Four linear guide blocks run inside a welded steel sleeve that lifts a patient. Between each block's flat face, 60 mm wide and 55.5 mm long, and the sleeve's 3 mm wall there is a gap of nominally 1.3 mm, which differs from block to block because welding distorts the sleeve. The part fills that gap, so that the screws do not pull the wall in and load the guides. Four M4 screws pass through it from outside, on a pattern 45 mm across and 20 mm along, centred on the block. Fore-and-aft loads go through separate shoulders, one against a side of each block, 60 mm apart from the other side. The shoulders reach 0.8 mm past the block's flat face, into the gap, and the part must stay clear of them, so that it sees only clamping and side load. It is needed 480 times a year.

The thickness is known only once the sleeve has been welded and measured, so the part must be easy to bring to size. I laser cut it from 2 mm mild steel sheet and grind both faces to the measured gap. At the nominal 1.3 mm that leaves 0.7 mm to remove. Steel does not creep under the screws as a plastic packer would. Zinc keeps rust off.

The outline is 58 × 36 mm with 3 mm corners. It covers the block's width to within 1 mm of each side and leaves 8 mm beyond the screw rows along it, so each screw clamps over solid metal. The 4.5 mm holes let the shim settle on the block's pattern.

The shim is 2 mm narrower than the block. The holes give it 0.25 mm of play on the M4 screws, so at the block's full 60 mm it could stand out that far past the block's side and take the shoulder's load on its edge in place of the block. At 58 mm the edge stays at least 0.75 mm behind the block's side, and 4.25 mm of metal is left outside each hole.

The model, in build123d:

```python
"""Block shim. Steel, ground to the gap that is measured between its block and the welded sleeve"""

from build123d import *

MAST_W = 50
MAST_FACE = MAST_W / 2 - 0.3  # the rails' seats, ground parallel
RUNNER = (16, 60, 55.5)
RUNNER_SCREWS = [(y, z) for y in (-22.5, 22.5) for z in (-10, 10)]
SLEEVE_W = 90
SLEEVE_WALL = 3
SHIM_T = SLEEVE_W / 2 - SLEEVE_WALL - MAST_FACE - RUNNER[0]
CLEAR = {2.5: 2.7, 3: 3.4, 4: 4.5, 5: 5.5, 6: 6.6, 8: 9, 10: 11, 12: 13}
Z = Vector(0, 0, 1)
CUT = Mode.SUBTRACT


def slab(sketch, start, end, plane=Plane.XY, mode=Mode.ADD):
    """Extrudes a sketch between two heights over a plane."""
    extrude(plane.offset(start) * sketch, amount=end - start, dir=plane.z_dir, mode=mode)


def outline(*corners):
    """A polygon of (x, y) or (x, y, corner radius)."""
    with BuildSketch() as sketch:
        with BuildLine():
            Polyline([c[:2] for c in corners], close=True)
        make_face()
        for x, y, radius in (c for c in corners if len(c) == 3):
            fillet(sketch.vertices().sort_by_distance((x, y, 0))[0], radius)
    return sketch.sketch


def panel(width, height, radius=0, at=(0, 0)):
    with BuildSketch() as sketch:
        with Locations(at):
            RectangleRounded(width, height, radius) if radius else Rectangle(width, height)
    return sketch.sketch


def bored(profile, mouths, way):
    """Cuts a hole of (diameter, depth) corners at each mouth."""
    section = Plane.XZ * outline(*[(d / 2, z) for d, z in [(0, 0), *profile]])
    tool = Solid.revolve(section.face(), 360, Axis.Z)
    add([Plane(mouth, z_dir=way) * tool for mouth in mouths], mode=CUT)


def drilled(d, mouths, way, depth, point=False):
    bored([(d, 0), (d, depth), (0, depth + 0.3 * d * point)], mouths, way)


def level(points, z):
    return [(x, y, z) for x, y in points]


with BuildPart() as shim:
    slab(panel(RUNNER[1] - 2, 36, 3), 0, SHIM_T)  # stays behind the block's sides, so that the shoulder bears on the block alone
    drilled(CLEAR[4], level(RUNNER_SCREWS, 0), Z, SHIM_T)

result = shim.part
```
